Design a shoe for the front end of a moving guide rail. It strikes a rubber buffer when the axis runs home, and gives the front plate a second screw above the one in the rail.

The datum is the upper edge of the rail's front end. The rail is 15 wide and 12.5 high. It has an M6 thread in its end, 6.25 below the datum, and an M5 thread in its top, 20 behind it. The plate's two M6 screws enter from the front. The buffer, 16 wide and 10 high, is centred 6 above the rail's top, and its face must be met 34 behind the datum. It pushes with up to 7.7 kN. An outward crash tips the plate forward with 165 Nm about the rail's lower edge.

A wiper passes 13 above the rail's top. A magnet slider's surface runs 25.5 above it; keep sizeable steel parts 15 away.

The wiper leaves 13 mm over the rail, so the shoe is 12 high. In steel its top would come within 13.5 mm of the magnet slider, where 15 is asked. Aluminium 7075-T6 avoids that and is strong enough. Beside the screw's seat 93 mm² is left, and 7.7 kN puts about 83 MPa on it.

The shoe is 37 mm long. Of that, 34 lies on the rail and ends where the buffer has to be met. The other 3 mm is a heel that hangs down over the rail's end. It gives the plate one flat face for both of its screws.

The upper M6 thread is 14 mm deep in the shoe, and the lower screw passes through the heel into the rail. One M5 screw of class 10.9 at 8 Nm, sunk into the top, holds the shoe down with 8 kN; one of class 8.8 would yield at that torque. At 20 mm from the rail's end that resists 160 Nm, and the lower M6 adds 52.

It is milled from bar.

The part in OpenSCAD (millimetres):

```openscad
// Rail shoe. Lies on the rail with its heel over the rail's end, braces the front plate, and strikes the front buffer. Its origin is on the upper edge of that end.

$fn = 96;

M6_PITCH = 1.0;
M5_CLEARANCE = 5.5;
M6_CLEARANCE = 6.6;
DRILL_POINT = 140;
RAIL_W = 15;
RAIL_H = 12.5;
FOOT_START = 20;
SHOE_L = 37;
SHOE_H = 12;
HEEL_T = 3;
SHOE_THREAD = 14;
SHOE_SEAT_D = 9.5;
SHOE_SEAT = 5.2;
eps = 0.01;

// A flat-bottomed hole, down from the origin.
module bore(d, depth) {
    translate([0, 0, -depth])
        cylinder(d = d, h = depth + eps);
}

function point_depth(d) = d / 2 / tan(DRILL_POINT / 2);

// A blind hole that ends in the drill's point.
module drilled(d, depth) {
    rotate_extrude()
        polygon([
            [0, -depth - point_depth(d)],
            [d / 2, -depth],
            [d / 2, eps],
            [0, eps]
        ]);
}

function core_depth(pitch, depth) = depth + 2 * pitch;

// A blind thread with the rest of its core hole.
module tapped(size, pitch, depth) {
    bore(size, depth);
    drilled(size - pitch, core_depth(pitch, depth));
}

module profile() {
    polygon([
        [HEEL_T - SHOE_L, 0],
        [0, 0],
        [0, -RAIL_H],
        [HEEL_T, -RAIL_H],
        [HEEL_T, SHOE_H],
        [HEEL_T - SHOE_L, SHOE_H]
    ]);
}

module shoe() {
    difference() {
        rotate([90, 0, 0])
            linear_extrude(RAIL_W, center = true)
                profile();

        translate([-FOOT_START, 0, SHOE_H]) {
            bore(M5_CLEARANCE, SHOE_H + eps);
            bore(SHOE_SEAT_D, SHOE_SEAT);
        }

        translate([HEEL_T, 0, 0])
            rotate([90, 0, 90]) {
                translate([0, -RAIL_H / 2, 0])
                    bore(M6_CLEARANCE, HEEL_T + eps);
                translate([0, SHOE_H / 2, 0])
                    tapped(6, M6_PITCH, SHOE_THREAD);
            }
    }
}

shoe();
```
